The cap closes the electronics end of a robot joint and comes off for service. Heights count from the crossing of the joint's two axes.

The housing's rim is 152 mm across and slopes by 18°: z = 58 at the axis, 82.7 over the port. On it lies a foam gasket, 3 wide and 3 high, 150.8 mm across, to be squeezed to 2. Six standoffs with M3 threads end at z = 78.65, on a 132 mm circle, at 30° and every 60° from there. Each screw has a nylon washer 7 mm across. The parts inside reach z = 68.

People lean on the cap and knock it against machines. It needs IP54 against coolant mist, and no sharp edges. 10,000 a year, two on each arm.

A domed shell with six bosses, 10,000 times a year, is an injection moulding. PC-ABS is tough enough for knocks. The wall is 2.5 mm, and the sides have 1.2° of draft. Over the port, where the rim rises past the foot of the bevel, the dome ends in a ledge about 8 mm wide and only 1.6 mm thick. A knock bends its edge by 0.6 mm at most before it rests on the rim.

The standoffs set the cap's height, not the gasket. Each boss has a 2 mm floor that lands at z = 78.65, and the gasket's seat then lies exactly 2 mm above the rim. The foam can't be crushed by a hard-driven screw.

The edge stops 0.6 mm above the rim, so plastic never rubs on paint. A skirt 1.1 mm thick hangs down outside the foam and shields it from splashes. A lip stands 0.7 mm proud round the edge.

The top lies at z = 93, about 10 mm over the rim's high side, with a wide rounded bevel that leaves no sharp edge there. The screws sit in recesses 7.4 mm across at the bottom, just wider than the washers, which open outward for the tool.

Left plain, the lip's outer edges would be as keen as 72° and those at the recesses' mouths about 56°, where hands can reach. So all of them are rounded to 0.5 mm. The mould parts on the lip's side, between its two rounds.

The bevel is 18 mm wide and 14 high. Its own corners have radii of 12.6 and 9.8 mm, which leaves a straight slope round each recess's mouth. With a bevel 15 mm high, the rounds at the two recesses nearest the port would reach the ledge.

The model, in build123d:

```python
"""Large cap."""

from dataclasses import dataclass
from math import radians, tan
from build123d import *

SLIP = 0.06
LEAD = 0.5  # lead-in chamfer
CLEAR = {2: 2.2, 3: 3.4, 4: 4.5, 5: 5.5, 6: 6.6, 8: 8.5, 10: 11}
RIM_SLOPE = 18
DRAFT, POCKET_DRAFT = 1, 2
POST_WIDTH = 6.4
PORT_STEP = 1
COLLAR_STEP = 2
SEAM = 1.5
FLANGE_PILOT = 4
WINDING_START = 4
PIN_HEAD = 3
PRESSURE_PLATE = 1
WAVE = 0.5
SHIM = 1
LINING = 1
CODE_RING = 2.5
READ_GAP = 0.5
READ_HEAD = 3
PLATE = 4
BOARD_POST = 12
BOARD = 1.6
CAP_GAP, CAP_LIP, CAP_LIP_OUT, CAP_RECESS, CAP_PANEL = 0.6, 3, 0.7, 7.4, 0.4
CAP_WALL, CAP_BOSS, CAP_FLOOR, CAP_SKIRT = 2.5, 1.5, 2, 1.1
CAP_EDGE, CAP_CORNER = 0.5, 0.7  # radius of the edges in reach; the bevel's corner radii, as shares of its height and width
GASKET_FITTED = 2


@dataclass(frozen=True)
class Module:
    size: str
    radius: float  # of the barrel
    end: float  # crossing of the axes to the barrel's output end
    port: float  # and to the port's shoulder
    rim: float  # and to the middle of the sloping rim
    top: float  # and to the cap's top
    blend: float  # between barrel and port
    bevel: tuple  # of the cap: across, high
    panel: tuple  # raised on the cap's tall side, if it has one: wide, its top over the crossing of the axes
    band: float
    posts: tuple  # angles of the cap screws
    dowels: tuple  # angles of the two posts that locate the encoder plate
    cap_post: float  # standoff from the board to the cap
    collar: float  # wall of the coupling's collar
    coupling: tuple  # radial screws: count, thread, length
    gear: tuple  # frame size, outside, bolt circle, ring height, output's stand-out
    gear_rating: tuple  # of the high-torque series: N m on average, at repeated peaks and in a collision; grams
    gear_screw: tuple  # thread, length, angle of the first of twelve
    output: tuple  # diameter, bolt circle, screws, their length
    bearing: tuple  # of the input shaft: bore, outside, width
    shaft_bore: float
    motor: tuple  # outside, stack, over the windings, stator bore, rotor bore
    poles: tuple  # slots, magnets
    motor_grams: tuple  # stack with the copper in its slots, end windings, rotor
    brake: float  # angle of the brake's pin and solenoid
    wheel: tuple  # brake wheel: bore, thickness, arms, outside of its ring and linings, radius at an arm's root, outside of the shim
    washer: tuple  # wave washer: outside, strip, waves, newtons, squeeze
    clip: tuple  # DIN 471: thickness, groove diameter, groove width, shaft beyond it, back, lug
    code: tuple  # encoder rings: outside, bore on the hub
    lock: float  # angle midway between the output ring's set screws: a driver comes over the rim's low side, or at 0 through the port
    sink: tuple  # radius and angle of the heat block under the bridge; the wrists' bridges lose 0.5 W and have none
    window: tuple  # from the port into the barrel: y, height over the gear's seat, diameter
    ways: tuple  # angles of the bus, motor and encoder leads, and of the tube's leads; the turn of the solenoid's lead
    wires: tuple  # diameter of a bus wire, and of a motor wire
    motor_plug: str
    drive: tuple  # the motor's rated N m, amps and rpm; the joint's degrees a second

    port_r = property(lambda j: j.radius - PORT_STEP)
    collar_r = property(lambda j: j.radius - COLLAR_STEP)
    socket_r = property(lambda j: j.collar_r - j.collar)
    spigot_r = property(lambda j: j.socket_r - SLIP / 2)
    collar_length = property(lambda j: j.band - SEAM)
    screw_line = property(lambda j: j.collar_length / 2)
    screw_angles = property(lambda j: spaced(j.coupling[0], 180 / j.coupling[0]))
    gear_length = property(lambda j: j.gear[3] + j.gear[4])
    gear_room_r = property(lambda j: j.gear[1] / 2 + 0.3)
    gear_angles = property(lambda j: spaced(12, j.gear_screw[2]))
    gear_thread = property(lambda j: j.gear_screw[1] - j.gear[3] + 1.5)
    post_r = property(lambda j: j.gear[2] / 2)
    pin_r = property(lambda j: j.motor[0] / 2 + 6)
    way_r = property(lambda j: j.post_r + 1)
    plate_r = property(lambda j: j.post_r + POST_WIDTH / 2)
    faced_r = property(lambda j: j.plate_r + 0.5)
    recess_r = property(lambda j: j.collar_r + 0.2)
    drive_pin_angles = property(lambda j: spaced(j.output[2], 180 / j.output[2])[:4:3])
    lower_bearing = property(lambda j: FLANGE_PILOT + LEAD - j.gear_length)
    board_r = property(lambda j: j.post_r + 4)
    read_r = property(lambda j: j.code[0] / 2 + 3.5)
    seat = property(lambda j: j.gear_length - j.end)
    # heights over the gear's seat
    stack_start = property(lambda j: WINDING_START + (j.motor[2] - j.motor[1]) / 2)
    stack_end = property(lambda j: j.stack_start + j.motor[1])
    sleeve_top = property(lambda j: WINDING_START + j.motor[2] - 1.5)
    wheel_level = property(lambda j: j.sleeve_top + PIN_HEAD + 1)
    pressure_level = property(lambda j: j.wheel_level - LINING - PRESSURE_PLATE)
    clutch_level = property(lambda j: j.pressure_level - WAVE - j.washer[1] - SHIM)
    flat_level = property(lambda j: j.pressure_level - WAVE)
    clip_level = property(lambda j: j.wheel_level + j.wheel[1] + LINING + PRESSURE_PLATE)
    code_level = property(lambda j: j.clip_level + j.clip[0] + j.clip[3])
    plate_level = property(lambda j: j.code_level + CODE_RING + READ_GAP + READ_HEAD)
    absolute_level = property(lambda j: j.plate_level + PLATE + READ_HEAD + READ_GAP)
    board_level = property(lambda j: j.plate_level + PLATE + BOARD_POST)
    cap_seat = property(lambda j: j.seat + j.board_level + BOARD + j.cap_post)  # over the crossing of the axes


LARGE = Module("Large", radius=76, end=77, port=85, rim=58, top=93, blend=12, bevel=(18, 14), panel=(), band=14, posts=(30, 90, 150, 210, 270, 330),
               dowels=(120, 240), cap_post=22, collar=3.5, coupling=(16, 4, 10), gear=(32, 142, 132, 40, 8), gear_rating=(281, 433, 841, 3500), gear_screw=(5, 50, 0),
               output=(110, 100, 12, 12), bearing=(30, 42, 7), shaft_bore=22, motor=(100, 34, 46, 75, 62), poles=(24, 28), motor_grams=(777, 170, 354),
               brake=180, wheel=(40, 2, 4, 50, 20, 50), washer=(50, 0.75, 3, 270, 1.4), clip=(1.75, 37.5, 1.85, 3.8, 4.4, 6), code=(54, 28), lock=180, sink=(45, 250),
               window=(0, 33, 22), ways=(0, 300, 60, 120, -90), wires=(2, 2.6), motor_plug="Motor plug", drive=(5, 26, 2100, 120))
UP, DOWN = (Align.CENTER, Align.CENTER, Align.MIN), (Align.CENTER, Align.CENTER, Align.MAX)
CUT = Mode.SUBTRACT


def spaced(count, first=0):
    return [first + 360 * k / count for k in range(count)]


def around(radius, angles, z=0):
    return [Rot(0, 0, a) * Pos(radius, 0, z) for a in angles]


def outline(points, plane=Plane.XZ):
    """A closed sketch through points; a third number rounds that corner."""
    with BuildSketch(plane) as sketch:
        corners = [p[:2] for p in points]
        area = sum(a[0] * b[1] - b[0] * a[1] for a, b in zip(corners, corners[1:] + corners[:1]))
        Polygon(*corners[::1 if area > 0 else -1], align=None)
        for p in points:
            if len(p) > 2:
                fillet(sketch.vertices().sort_by_distance((p[0], p[1], 0))[0], p[2])
    return sketch.sketch


def drill(places, d, depth):
    with Locations(*places):
        Cylinder(d / 2, depth, align=DOWN, mode=CUT)


def rim_plane(j, lift=0):
    return Plane(Pos(0, 0, j.rim) * Rot(0, -RIM_SLOPE, 0)).offset(lift)


def cap_dome(j, inset=0):
    """The cap's outside, or its inside at inset; it runs on below the rim."""
    across, high = j.bevel
    low = j.rim - j.radius * tan(radians(RIM_SLOPE)) - 5
    shoulder = j.radius - (j.top - high - low) * tan(radians(1.2 * DRAFT))
    with BuildPart() as dome:
        revolve(outline([(0, low), (j.radius - inset, low), (shoulder - inset, j.top - high - 0.4 * inset, CAP_CORNER * high - inset),
                         (shoulder - across - 0.4 * inset, j.top - inset, CAP_CORNER * across - inset), (0, j.top - inset)]), Axis.Z)
    return dome.part


def cap_panel(j):
    half, top = j.panel[0] / 2, j.panel[1]
    foot = half + top * tan(radians(POCKET_DRAFT))
    with BuildPart() as panel:
        add(cap_dome(j, -CAP_PANEL))
        extrude(outline([(-foot, 0), (foot, 0), (half, top, 1), (-half, top, 1)], Plane.YZ), -2 * j.radius, mode=Mode.INTERSECT)
    return panel.part


def cap_outside(j):
    with BuildPart() as solid:
        Cylinder(j.radius + CAP_LIP_OUT, 2 * j.top, align=UP)
        split(bisect_by=rim_plane(j, CAP_GAP + CAP_LIP), keep=Keep.BOTTOM)
        add(cap_dome(j))
        if j.panel:
            add(cap_panel(j))
        split(bisect_by=rim_plane(j, CAP_GAP), keep=Keep.TOP)
        seats = around(j.post_r, j.posts, j.cap_seat + CAP_FLOOR)
        with Locations(*seats):
            Cone(CAP_RECESS / 2, CAP_RECESS / 2 + 1, 16, align=UP, mode=CUT)
        lip = solid.faces().filter_by(GeomType.CYLINDER)
        recesses = solid.faces().filter_by(GeomType.CONE).sort_by(SortBy.AREA)[:len(seats)]  # the dome's own cones are far larger
        fillet([e for face in (*lip, *recesses) for e in face.edges() if e.geom_type not in (GeomType.LINE, GeomType.CIRCLE)], CAP_EDGE)
        drill(seats, CLEAR[3], CAP_FLOOR)
    return solid.part


def cap_room(j):
    with BuildPart() as room:
        Cylinder(j.radius + CAP_LIP_OUT - CAP_SKIRT, 2 * j.top, align=UP)
        split(bisect_by=rim_plane(j, GASKET_FITTED), keep=Keep.BOTTOM)  # the gasket's seat
        add(cap_dome(j, CAP_WALL))
        with Locations(*around(j.post_r, j.posts, j.cap_seat)):
            Cone(CAP_RECESS / 2 + CAP_BOSS, CAP_RECESS / 2 + CAP_BOSS + 1, 18, align=UP, mode=CUT)
    return room.part


j = LARGE

with BuildPart() as cap:
    add(cap_outside(j))
    add(cap_room(j), mode=CUT)

result = cap.part
```
